Behind a log splitter's wedge stands a plate, 158 mm wide, 12 mm thick and 370 mm high. Its lower 150 mm closes the end of the beam and the deck on it; the upper 220 mm backs the wedge. The log tries to bend the wedge backward over the beam's end, and this plate is too thin to resist alone.

Design the stiffener for the plate's rear face. Two are used, centred 43 mm to each side of the middle. Take heights from the plate's bottom edge. With the log at the wedge's top, each stiffener carries about 110 kN of compression along its height at the 150 mm level, less above and below. Nothing stands behind it, but every millimetre adds to the machine's length. Exposed to weather and knocks. 1,200 a year.

Compression is highest at 150 mm, where the wedge meets the beam, so the rib is deepest there: 82 mm from 55 to 235 mm height. Above that it tapers to 42 mm at the top, and below it to a 20 mm toe, since the load fades both ways.

At 20 mm thick the full section is 1,640 mm², so 110 kN gives 67 MPa on average. Bending raises the rear edge above that, which S355 has room for.

The rib runs the plate's whole 370 mm, so it ties the part behind the wedge to the part on the beam. It is laser cut from plate with one straight edge for welding. The rear corners are rounded to 10 mm, which suits paint and takes knocks better than a sharp point.

CAD program (CadQuery, mm):

```python
"""Nose rib."""

import cadquery as cq

TUBE = 40
FOOT_H = 70
BEAM = 140
DECK_T = 10
BEAM_Z = FOOT_H + TUBE
DECK = BEAM_Z + BEAM + DECK_T
WEDGE_H = 220
NOSE_RIB_T = 20
NOSE_RIB_W = 82
NOSE_RIB_TOP = 42
NOSE_RIB_TOE = 20
NOSE_H, NOSE_RIB_KNEES = DECK - BEAM_Z + WEDGE_H, (55, 235)

rib = (
    cq.Workplane("XY")
    .polyline([(0, 0), (NOSE_RIB_TOE, 0), *[(NOSE_RIB_W, z) for z in NOSE_RIB_KNEES], (NOSE_RIB_TOP, NOSE_H), (0, NOSE_H)])
    .close()
    .extrude(NOSE_RIB_T)
    .edges("|Z and (not <X)")
    .fillet(10)
)

result = rib
```
